Body of a pneumatic gripper, whose upright piston works two sliding jaws. Datum: centre of the finger plane; x along the travel, z toward the robot.
- Jaw pair: 26 mm wide (34 mm up to z 4.8), top at z 42.5, with 4 mm side ribs from z 19.5 to 35.5. Each jaw brings 1,600 N and 100 N·m.
- Switch cams in the jaws' tails: noses 4.8 mm wide rise to z 43.7, at y -6 on the -x end and y 6 on the +x end, and run in about 20 mm from the end faces.
- A 32 mm wedge between the jaws rises to z 44.
- Piston: 56 mm bore, z 60 to 105.5, 8 bar. The cover, 64.6 mm wide, seats at z 110 with a 56.9 mm spigot, four M5 screws on 40 x 55 mm and a 3 mm dowel at x 27, y 21; it also takes air at x ±28, y -18.5.
- Rod bush 18 x 11.5 mm from z 48, above a 12 x 2 O-ring.
- Adapter at z 121: M8, or M6 passed through, on 82 x 46 mm; 12 mm sleeves on one diagonal. Side screws: M8, 82 mm apart, z 85.
- Front air ports: G1/8, 56 mm apart, z 96.
- Switch brackets on end faces at x ±50: two M2.5 screws each, z 52.5 and 59.5, at y -1.7 on the +x end and y 1.7 on the -x end.
- Position sensor's kit on the front: two M3 screws, x 22 and 32, z 49.5.
- Greasing from outside.
- Limit 1.3 kg.
- 600 a year, no casting patterns.

The mass limit rules out steel: this shape weighs about 1.15 kg in aluminium and 3.2 kg in steel. Without patterns it is milled from a sawn 7075-T6 block. Hard anodising gives the guides and the cylinder a wearing surface.

The channel is open at both ends, so the jaws slide in and a cutter can run through each guide groove from end to end. Each rib bears on about 3.6 x 100 mm, which gives 17 MPa at 100 N·m. A shallow pocket in the roof takes the wedge's top.

Cylinder, bush seat and seal gland are bored from above in one set-up, so they share an axis. The cover's seat is 1 mm wider than the bore and a 15° ramp joins them, so the piston seal enters uncut. Upright 4.5 mm drillings carry the air from the ports to both ends of the cylinder.

The M6 heads sit in 12 mm counterbores, 11 mm deep, which end 3.5 mm below the guide grooves.

The part in CadQuery (millimetres):

```python
"""Housing."""

import math
import cadquery as cq

BORE = 56
G18 = 9.728  # G1/8 to ISO 228
TAPS = {2.5: (0.45, 2.05), 3: (0.5, 2.5), 4: (0.7, 3.3), 5: (0.8, 4.2), 6: (1, 5), 8: (1.25, 6.8), G18: (0.907, 8.8)}
DRILL_POINT, REAM_STOCK = 140, 0.2
MOUTH, SMALL_MOUTH, GREASE_MOUTH = 0.3, 0.1, 0.5  # lead-ins of holes and seats
EDGE = 0.3  # broken edges
WIDTH, DEPTH, TOP, BOTTOM = 100, 64, 121, 5
CORNER, BEVEL = 1, 6.5
FACET, FACET_ANGLE = BEVEL + EDGE, 30  # a steeper cut breaks each bevel's upper edge
RELIEF, RELIEF_TOP = 0.4, 43.8  # the guide walls stand back from the side mounting face
SLOT_WIDTH, SLOT_FLOOR = 65, 110
LEAD_ANGLE = 15  # lead-ins that a seal passes
BORE_FLOOR = 60
COVER_SEAT_D, COVER_SEAT_DEPTH, COVER_SEAT_LEAD = 57, 5.5, 1.5
RAMP_TOP = SLOT_FLOOR - COVER_SEAT_DEPTH
RAMP_FOOT = RAMP_TOP - (COVER_SEAT_D - BORE) / 2 / math.tan(math.radians(LEAD_ANGLE))
ROOF = 42.8
WEDGE_POCKET, WEDGE_POCKET_R, WEDGE_POCKET_TOP = (32.4, 20), 6.5, 44.3  # it sets the wedge under the rod when the jaws are closed
LIP_D, LIP_THICK, GLAND_D, GLAND_DEPTH, GLAND_MOUTH = 12.3, 1, 15.5, 2.7, 0.4  # open seat of O-ring 12 x 2, which the bush closes
GLAND_Z = WEDGE_POCKET_TOP + LIP_THICK
BUSH_Z = GLAND_Z + GLAND_DEPTH
NOSE_WAY_WIDTH, NOSE_WAY_LENGTH, NOSE_WAY_TOP = 8, 25, 44.1  # room for the cams' noses
MOUNT_X, MOUNT_Y = 41, 23
MOUNTS = [(sx * MOUNT_X, sy * MOUNT_Y) for sx, sy in ((-1, -1), (1, -1), (1, 1), (-1, 1))]
SEATED_MOUNTS = MOUNTS[::2]
MOUNT_THREAD, MOUNT_THREAD_DEPTH = 8, 19
SLEEVE_D, SLEEVE_DEPTH = 12, 3  # 12 H7 seat of a centring sleeve
HEAD_BORE_D = 12  # for M6 x 120 socket screws from the finger side; the bores scallop the bevels
HEAD_BORE_DEPTH = 11  # they end short of the guide grooves
SIDE_Z, SIDE_HOLE_D, SIDE_BORE_D, SIDE_BORE_DEPTH = 85, 9, 15, 13.5  # M8 socket screws
SIDE_HOLES = [(-MOUNT_X, SIDE_Z), (MOUNT_X, SIDE_Z)]
PORT_X, PORT_Z, PORT_THREAD_DEPTH, PORT_DEPTH = 28, 96, 9, 12
PORTS = [(-PORT_X, PORT_Z), (PORT_X, PORT_Z)]  # B closes, A opens
DUCT_Y, DUCT_D = -18.5, 4.5
DUCTS = [(x, DUCT_Y) for x, _ in PORTS]
DUCT_ENDS = [BORE_FLOOR, PORT_Z]  # each passes its window at full diameter
DUCT_SEAT_D, DUCT_SEAT_DEPTH = 7, 0.75  # O-ring 5 x 1
WINDOW_D, WINDOW_HEIGHT, WINDOW_SHORT = 22, 1.5, 1  # from each duct into the bore; WINDOW_SHORT: of the duct's axis
WINDOW_Z = [BORE_FLOOR, RAMP_TOP]  # level with the gap at each of the piston's stops
WINDOW_REACH = 1 - (WINDOW_D / 2 + WINDOW_SHORT) / math.hypot(PORT_X, DUCT_Y)
WINDOWS = [(x * WINDOW_REACH, y * WINDOW_REACH, z) for (x, y), z in zip(DUCTS, WINDOW_Z)]
KIT_HOLES, KIT_THREAD, KIT_DEPTH = [(22, 49.5), (32, 49.5)], 3, 6  # for a position sensor's mounting kit
PLUG_THREAD = 5
PLUG_THREAD_DEPTH = 7
LABEL_SIZE = (44, 11.5)
LABEL_Z = 78
LABEL_POCKET = 0.5
COVER_SCREWS = [(sx * 20, sy * 27.5) for sx, sy in ((-1, -1), (1, -1), (1, 1), (-1, 1))]
COVER_THREAD = 5
COVER_THREAD_DEPTH = 10.5
DOWEL_AT = (27, 21)
DOWEL_D = 3
DOWEL_SUNK = 5
NECK, RIB = 13, 17  # how far each stands from the middle plane
RIB_Z = (19.5, 35.5)
RIB_CLEAR = 0.3
BUSH_SEAT_D = 18
CAM_Y = -6
BRACKET_AT_Y, BRACKET_AT_Z = 4.5, 48  # on the right end; the left one is turned half round
FIXING_SCREWS = [(-6.2, 4.5), (-6.2, 11.5)]
BRACKET_THREAD = 2.5
FIXING_THREAD_DEPTH = 8


def point_length(d):
    """Height of a drill's point."""
    return d / 2 / math.tan(math.radians(DRILL_POINT / 2))


def drill_depth(thread, thread_depth):
    """A blind tap hole goes three pitches further than its thread."""
    return round(thread_depth + 3 * TAPS[thread][0], 1)


def lead_width(length):
    return length * math.tan(math.radians(LEAD_ANGLE))


def turned(*points):
    """A solid of revolution about z; its half profile is given as (radius, z)."""
    return cq.Workplane("XZ").polyline(points).close().revolve(360, (0, 0, 0), (0, 1, 0))


def bored(d, depth, mouth=0.0):
    """A flat-bottomed hole, down from the origin."""
    rim = [(d / 2 + mouth, 0), (d / 2, -mouth)] if mouth else [(d / 2, 0)]
    return turned((0, 0), *rim, (d / 2, -depth), (0, -depth))


def drilled(d, depth):
    """A hole that ends in the drill's point."""
    return turned((0, 0), (d / 2, 0), (d / 2, -depth), (0, -depth - point_length(d)))


def tapped(thread, thread_depth, depth=None, mouth=MOUTH):
    """A tapped hole, its thread plain at the major diameter."""
    tap_hole = drilled(TAPS[thread][1], depth or drill_depth(thread, thread_depth))
    return tap_hole.union(bored(thread, thread_depth, mouth))


def placed(tool, plane, points):
    """The tool at each of the points on a plane."""
    return cq.Workplane(plane).pushPoints(points).eachpoint(lambda loc: tool.val().moved(loc), True)


def front(y):
    """A face that looks toward -y; on it, places are (x, z)."""
    return cq.Plane((0, y, 0), (1, 0, 0), (0, -1, 0))


def rear(y):
    """A face that looks toward +y; on it, places are (-x, z)."""
    return cq.Plane((0, y, 0), (-1, 0, 0), (0, 1, 0))


def end(x):
    """An end face; on it, places are (y, z) at +x and (-y, z) at -x."""
    way = math.copysign(1, x)
    return cq.Plane((x, 0, 0), (0, way, 0), (way, 0, 0))


def upper(z):
    """A face that looks up; on it, places are (x, y)."""
    return cq.Plane((0, 0, z), (1, 0, 0), (0, 0, 1))


def under(z):
    """A face that looks down; on it, places are (x, -y)."""
    return cq.Plane((0, 0, z), (1, 0, 0), (0, 0, -1))


def span(x, y, z):
    """A block between two values on each axis."""
    size = [b - a for a, b in (x, y, z)]
    return cq.Workplane("XY").box(*size, centered=False).translate((x[0], y[0], z[0]))


GREASE_Z = sum(RIB_Z) / 2
FIXING_HOLES = [(BRACKET_AT_Y + y, BRACKET_AT_Z + z) for y, z in FIXING_SCREWS]

w, d = WIDTH / 2, DEPTH / 2
wall = d - RELIEF
housing = (
    cq.Workplane("YZ")
    .polyline([(BEVEL - wall, BOTTOM), (wall - BEVEL, BOTTOM), (d, BOTTOM + BEVEL + RELIEF), (d, TOP),
               (-d, TOP), (-d, BOTTOM + BEVEL + RELIEF)])
    .close()
    .extrude(w, both=True)
)
housing = housing.faces("<X or >X").edges("not(<Z or >Z)").chamfer(CORNER)
housing = housing.cut(span((-SLOT_WIDTH / 2, SLOT_WIDTH / 2), (-d, d), (SLOT_FLOOR, TOP)))


def is_broken(edge):
    """The top edges, and the slot's edges on the front and the rear."""
    c = edge.Center()
    in_slot = abs(c.x) < SLOT_WIDTH / 2 + 0.01 and c.z > SLOT_FLOOR - 0.01
    return c.z > TOP - 0.01 or (abs(c.y) > d - 0.01 and in_slot)


housing = housing.edges().filter(is_broken).chamfer(EDGE)
facet = (
    cq.Workplane("YZ")
    .polyline([(wall - FACET * math.tan(math.radians(FACET_ANGLE)), BOTTOM), (d, BOTTOM), (d, RELIEF_TOP + RELIEF),
               (wall, RELIEF_TOP), (wall, BOTTOM + FACET)])
    .close()
    .extrude(w, both=True)
)
housing = housing.cut(facet).cut(facet.mirror("XZ"))

# Jaw channel with its two guide grooves
housing = housing.cut(span((-w, w), (-NECK, NECK), (BOTTOM, ROOF)))
housing = housing.cut(span((-w, w), (-RIB - RIB_CLEAR, RIB + RIB_CLEAR), RIB_Z))
housing = (
    housing.edges("<X or >X")
    .filter(lambda e: abs(e.Center().y) < MOUNT_Y and BOTTOM + 1 < e.Center().z < ROOF + 1)
    .chamfer(MOUTH)
)
wedge_pocket = (
    cq.Workplane("XY", origin=(0, 0, ROOF))
    .rect(*WEDGE_POCKET)
    .extrude(WEDGE_POCKET_TOP - ROOF)
    .edges("|Z")
    .fillet(WEDGE_POCKET_R)
)
px, py = WEDGE_POCKET[0] / 2 + 0.1, WEDGE_POCKET[1] / 2 + 0.1
housing = (
    housing.cut(wedge_pocket)
    .edges(cq.selectors.BoxSelector((-px, -py, ROOF - 0.1), (px, py, ROOF + 0.1)))
    .chamfer(MOUTH)
)
nose_ways = (
    cq.Workplane("XY", origin=(0, 0, ROOF))
    .pushPoints([(-w, CAM_Y), (w, -CAM_Y)])
    .slot2D(2 * NOSE_WAY_LENGTH, NOSE_WAY_WIDTH)
    .extrude(NOSE_WAY_TOP - ROOF)
)
housing = housing.cut(nose_ways)

# Cover seat, ramp and cylinder; below them the bush's seat, the rod seal's gland and its lip
seat = COVER_SEAT_D / 2
housing = housing.cut(
    turned((0, BORE_FLOOR), (BORE / 2, BORE_FLOOR), (BORE / 2, RAMP_FOOT), (seat, RAMP_TOP), (seat, SLOT_FLOOR - COVER_SEAT_LEAD),
           (seat + lead_width(COVER_SEAT_LEAD), SLOT_FLOOR), (0, SLOT_FLOOR))
)
housing = housing.cut(bored(BUSH_SEAT_D, BORE_FLOOR - BUSH_Z, MOUTH).translate((0, 0, BORE_FLOOR)))
housing = housing.cut(bored(GLAND_D, GLAND_DEPTH, GLAND_MOUTH).translate((0, 0, BUSH_Z)))
housing = housing.cut(placed(bored(LIP_D, LIP_THICK, SMALL_MOUTH), under(WEDGE_POCKET_TOP), [(0, 0)]))

# Air ways: port, upright duct, window into the bore
housing = housing.cut(placed(tapped(G18, PORT_THREAD_DEPTH, PORT_DEPTH), front(-d), PORTS))
for (x, y), z in zip(DUCTS, DUCT_ENDS):
    housing = housing.cut(drilled(DUCT_D, SLOT_FLOOR - z).translate((x, y, SLOT_FLOOR)))
    housing = housing.cut(bored(DUCT_SEAT_D, DUCT_SEAT_DEPTH).translate((x, y, SLOT_FLOOR)))
for window in WINDOWS:
    housing = housing.cut(cq.Workplane("XY", origin=window).circle(WINDOW_D / 2).extrude(WINDOW_HEIGHT))
housing = housing.cut(placed(tapped(COVER_THREAD, COVER_THREAD_DEPTH), upper(SLOT_FLOOR), COVER_SCREWS))
housing = housing.cut(bored(DOWEL_D, DOWEL_SUNK, MOUTH).translate((*DOWEL_AT, SLOT_FLOOR)))
housing = housing.cut(drilled(DOWEL_D - REAM_STOCK, DOWEL_SUNK + 1).translate((*DOWEL_AT, SLOT_FLOOR)))

# Mounting from the base (M8) and from the finger side (M6 through)
housing = housing.cut(placed(tapped(MOUNT_THREAD, MOUNT_THREAD_DEPTH, TOP - BOTTOM), upper(TOP), MOUNTS))
housing = housing.cut(placed(bored(SLEEVE_D, SLEEVE_DEPTH, MOUTH), upper(TOP), SEATED_MOUNTS))
housing = housing.cut(placed(bored(HEAD_BORE_D, HEAD_BORE_DEPTH), under(BOTTOM), MOUNTS))

# Mounting from the side
housing = housing.cut(placed(bored(SIDE_HOLE_D, DEPTH), front(-d), SIDE_HOLES))
housing = housing.cut(placed(bored(SIDE_BORE_D, SIDE_BORE_DEPTH, MOUTH), front(-d), SIDE_HOLES))
housing = housing.cut(placed(bored(SLEEVE_D, SLEEVE_DEPTH, MOUTH), rear(d), SIDE_HOLES))

# Grease ports, sensor holes and label pocket
for face in (front(-wall), rear(wall)):
    housing = housing.cut(placed(tapped(PLUG_THREAD, PLUG_THREAD_DEPTH, wall - RIB, GREASE_MOUTH), face, [(0, GREASE_Z)]))
housing = housing.cut(placed(tapped(KIT_THREAD, KIT_DEPTH, mouth=SMALL_MOUTH), front(-d), KIT_HOLES))
for face in (end(-w), end(w)):
    housing = housing.cut(placed(tapped(BRACKET_THREAD, FIXING_THREAD_DEPTH), face, FIXING_HOLES))
label = cq.Workplane(front(-d)).center(0, LABEL_Z).slot2D(*LABEL_SIZE).extrude(-LABEL_POCKET)
housing = housing.cut(label)

result = housing
```
